A small brushed motor starts the gear train of a model servo through this pinion. It runs at up to 16,400 rpm, reverses often, and stalls at 5.7 mN m.

Requirements, with z 0 at the motor's front face, in mm:

- Shaft: plain, Ø1, ending at z 4.8. The pinion must not slip and must not stand above the shaft's end.
- Mating wheel: 48 teeth, module 0.3, 20° pressure angle, profile shift −0.4, axis 8.7 away, teeth from z 3.4 to 4.5. It is steel.
- Reduction 4.8 : 1.
- Backlash: take 0.03 off the tooth thickness here.
- Room: the motor's nose ends at z 1; a fixed tunnel around the shaft is at least Ø5.5.
- Greased, dry surroundings; 50,000 a year.

The ratio fixes 10 teeth. With so few, unshifted teeth would be undercut; a shift of +0.4 nearly removes that and also matches the wheel at 8.7 mm centres. The tips are shortened by a tenth of a module to keep their land.

Brass cuts cleanly at this size and runs well against the steel wheel. The blank is turned and reamed, then hobbed on its bore so that the teeth run true.

The wheel needs only 1.1 mm of face, but the pinion is 2.5 mm long for grip. Its bore is 0.985 mm on a 1 mm shaft. With 1.9 mm of plain bore, 100 MPa of pressure and friction of 0.1, it holds 100 × π / 2 × 1.9 × 0.1 = 30 N mm, five times the stall torque. The brass yields a little in pressing, so it goes on once only. Chamfers of 0.3 mm lead the shaft in, and 0.75 mm of metal remains under the teeth.

The model, in FreeCAD:

```python
"""Motor pinion. Its lower end lies on z = 0 here, which is z 2.3 from the motor's front face.

The gear's z0 and z1 are heights above the servo's base, 20.1 below that face; only their difference counts here.
"""

from math import acos, cos, degrees, pi, radians, sin, tan
import FreeCAD as App
import Part
from FreeCAD import Vector

LEAD_IN = 0.3

PRESSURE_ANGLE, SHIFT = 20, 0.4
BACKLASH = 0.03  # taken off the thickness of its teeth
MODULE, TEETH = 0.3, 10
z0, z1 = 22.4, 24.9
MOTOR_BORE_D = 0.985

width = z1 - z0
pitch_d = MODULE * TEETH
tip_d = pitch_d + 2 * MODULE * (1 + SHIFT - 0.1)  # a pinion's tips are shortened to keep their land
root_d = pitch_d - 2 * MODULE * (1.25 - SHIFT)


def lead_in(d, z, way, depth=LEAD_IN):
    """The chamfered mouth, at z, of a hole of diameter d that runs up (way 1) or down (-1) from there."""
    return Part.makeCone(d / 2 + depth, d / 2, depth, Vector(0, 0, z), Vector(0, 0, way))


def flank_angle(r):
    """Half the angle that an involute tooth takes up at radius r."""
    alpha = radians(PRESSURE_ANGLE)
    here = acos(min(1, pitch_d / 2 * cos(alpha) / r))
    thickness = MODULE * (pi / 2 + 2 * SHIFT * tan(alpha)) - BACKLASH
    return degrees(thickness / pitch_d + tan(alpha) - alpha - tan(here) + here)


def polar(r, angle):
    return Vector(r * cos(radians(angle)), r * sin(radians(angle)), 0)


def toothed():
    """The outline of a spur gear, with a tooth on +x."""
    root, tip, pitch = root_d / 2, tip_d / 2, 360 / TEETH
    foot = pitch_d / 2 * cos(radians(PRESSURE_ANGLE))
    outline = []
    for k in range(TEETH):
        rise, fall = [
            [polar(r, k * pitch + side * flank_angle(r)) for r in (root, foot, (foot + tip) / 2, tip)]
            for side in (-1, 1)
        ]
        next_root = polar(root, (k + 1) * pitch - flank_angle(root))
        outline += [
            Part.LineSegment(rise[0], rise[1]),
            Part.Arc(rise[1], rise[2], rise[3]),
            Part.Arc(rise[3], polar(tip, k * pitch), fall[3]),
            Part.Arc(fall[3], fall[2], fall[1]),
            Part.LineSegment(fall[1], fall[0]),
            Part.Arc(fall[0], polar(root, (k + 0.5) * pitch), next_root),
        ]
    return Part.Face(Part.Wire([curve.toShape() for curve in outline]))


bore_d = MOTOR_BORE_D

pinion = toothed().extrude(Vector(0, 0, width))
pinion = pinion.cut(Part.makeCylinder(bore_d / 2, width))
pinion = pinion.cut(lead_in(bore_d, 0, 1))
pinion = pinion.cut(lead_in(bore_d, width, -1))

result = pinion
Part.show(result)
```
